Job: the hollow rotor shaft in the base joint of a robot's lifting leg. It joins motor, brake and reducer. z = 0 is the reducer's mounting face, plus toward the reducer.

Along it sit:
- reducer input, press fit, bore 29.95, z 1.5 to 31
- ball bearings 30 × 42 × 7, at z -5.5 to 1.5 and -75.5 to -68.5; each needs a shoulder on its motor side
- magnet ring, bore 72, z -64.5 to -10.5, bonded, slid on from the rear against a stop
- brake hub, press fit, bore 29.95, z -75.5 to -96.5
- encoder ring, bore 30.06, on the last 4 mm behind it

A 22.2 tube runs through the middle at a different speed, in a bush of 23.44 outside diameter in the shaft's tail.

Torque: 12 N m from the motor at peak, 22 N m from the brake. Speed 540 rpm. Dry and greased inside. 40 a year.

Everything here is round and must run true to one axis, so the shaft is turned from bar.

The 22 N m of the brake is the largest torque. It passes a tube of 30 over 23.5 mm: 22,000 / 3,305 mm³ = 7 MPa. Strength leaves the material open, and the drum under the magnets decides it. That drum is 71.94 across and solid down to the bore; in 7075 it weighs about 0.5 kg, in steel it would weigh nearly three times that.

Both ends are 30.01 mm: a light fit for the bearings, and 0.06 of interference for the reducer input and brake hub. Shoulders of 33 mm at z -5.5 and -68.5 stop the two bearings.

The drum leaves 0.06 on the diameter for adhesive. A 75.94 lip at its front stops the magnet ring. The bore of 23.5 takes the bush and keeps 0.6 mm clear of the tube. The tail ends at z -100.5, where the encoder ring's seat ends.

CAD program (build123d, mm):

```python
"""Motor shaft 185."""

import math
from types import SimpleNamespace
from build123d import *

def sin(degrees):
    return math.sin(math.radians(degrees))


def cos(degrees):
    return math.cos(math.radians(degrees))


def tan(degrees):
    return math.tan(math.radians(degrees))


def ring_of(radius, count, start=0.0):
    """Points on a bolt circle."""
    return [(radius * cos(start + 360 * k / count), radius * sin(start + 360 * k / count)) for k in range(count)]


def rim(points):
    """The closed wire through points (u, v) or (u, v, corner radius)."""
    edges, ends = [], []
    for before, p, after in zip([points[-1], *points], points, [*points[1:], points[0]]):
        here = Vector(p[0], p[1])
        a, b = (Vector(before[0], before[1]) - here).normalized(), (Vector(after[0], after[1]) - here).normalized()
        radius, half = p[2] if len(p) > 2 else 0, a.get_angle(b) / 2
        back = radius / tan(half)
        ends.append((here + a * back, here + (a + b).normalized() * (radius / sin(half) - radius) if radius else None, here + b * back))
    for (start, mid, end), (following, _, _) in zip(ends, [*ends[1:], ends[0]]):
        if mid is not None:
            edges.append(Edge.make_three_point_arc(start, mid, end))
        if (following - end).length > 1e-6:
            edges.append(Edge.make_line(end, following))
    return Wire(edges)


def outline(points, plane=Plane.XY):
    """The sketch inside rim(points), on a plane and facing the same way."""
    face = Face(rim(points))
    return plane * (face if face.normal_at().Z > 0 else Face(rim(points[::-1])))


def half_section(points):
    """The sketch that a turned piece is revolved from: corners (diameter, z) or (diameter, z, chamfer)."""
    corners = []
    for before, p, after in zip([points[-1], *points], points, [*points[1:], points[0]]):
        here = Vector(p[0] / 2, p[1])
        ways = [(Vector(q[0] / 2, q[1]) - here).normalized() * p[2] for q in (before, after)] if len(p) > 2 else [Vector()]
        corners += [((here + way).X, (here + way).Y) for way in ways]
    return outline(corners, Plane.XZ)


LEAD_IN = 0.5
RING_FIT = 0.01
GLUE_GAP = 0.06
WASHER_ROOM = 1
SHAFT_TAIL = 1
BOARD_GAP = 5
INNER_PLATE, OUTER_PLATE = (68, 83), (85.5, 101.5)
LEG_SHAFT = 30
LEG_WALL = 8
LEG_FRONT = 2.5  # the housing's front wall stands this far inside the reducer's case
LEG_BORE, LEG_CABLE_TUBE, LEG_MOTOR_RING, LEG_OUTPUT_RING = 23.5, 22.225, (56, 46), 45  # the waist's tube carries trunk and data cable, a quarter full


def leg_size(**given):
    j = SimpleNamespace(motor=115, coil=6.5, air_gap=87, drum=72, brake_d=96, shaft=LEG_SHAFT, bore=LEG_BORE, tube=LEG_CABLE_TUBE, board_circle=88, proud=2,
                        motor_ring=LEG_MOTOR_RING, output_ring=LEG_OUTPUT_RING, **given)
    j.brake_w = 16 + 4 * j.discs
    j.zero = INNER_PLATE[0] - j.case_l  # where the joint's z = 0 lies
    j.face = OUTER_PLATE[0] - j.zero
    j.stack_top = LEG_FRONT - LEG_WALL - 0.5 - j.coil
    j.stack_end = j.stack_top - j.stack
    j.plate = j.stack_end - j.coil - 0.5
    j.brake_top = j.plate - LEG_WALL
    j.brake_end = j.brake_top - j.brake_w
    j.board = j.brake_end - BOARD_GAP
    j.board_holes = ring_of(j.board_circle / 2, 3, 60)
    circle = ring_of(j.n / 2 - 7.5, 12, 15)
    j.own_holes, j.case_holes = circle[::3], [p for k, p in enumerate(circle) if k % 3]
    j.hub_holes = ring_of(j.hub / 2 - 10, 12, 15)
    return j


LEG_SIZES = {155: leg_size(n=155, case_l=38, case_screw=60, rated=460, peak=1150, gear_grams=5300, pilot=126, hub=110, stack=25, torque=4.3, motor_grams=(924, 367), discs=1, brake=12),  # hip and waist
             160: leg_size(n=160, case_l=48, case_screw=70, rated=720, peak=1800, gear_grams=7600, pilot=131, hub=115, stack=50, torque=8.2, motor_grams=(1472, 683), discs=2, brake=22),  # knee: the wide, three-crank kind
             185: leg_size(n=185, case_l=38, case_screw=60, rated=780, peak=1950, gear_grams=8400, pilot=156, hub=136, stack=50, torque=8.2, motor_grams=(1472, 683), discs=2, brake=22)}  # base
j = LEG_SIZES[185]

drum, tail, d, shoulder = j.drum - GLUE_GAP, j.brake_end + SHAFT_TAIL, LEG_SHAFT + RING_FIT, LEG_SHAFT + 3
front, rear = LEG_FRONT - LEG_WALL, j.plate + WASHER_ROOM
with BuildPart() as shaft:
    revolve(half_section([(j.bore, tail), (d, tail, LEAD_IN), (d, rear), (shoulder, rear), (shoulder, j.stack_end), (drum, j.stack_end, LEAD_IN), (drum, j.stack_top + j.proud),
                          (drum + 4, j.stack_top + j.proud), (drum + 4, j.stack_top + 4), (shoulder, j.stack_top + 4), (shoulder, front), (d, front), (d, 30, LEAD_IN), (j.bore, 30)]), Axis.Z)

result = shaft.part
```
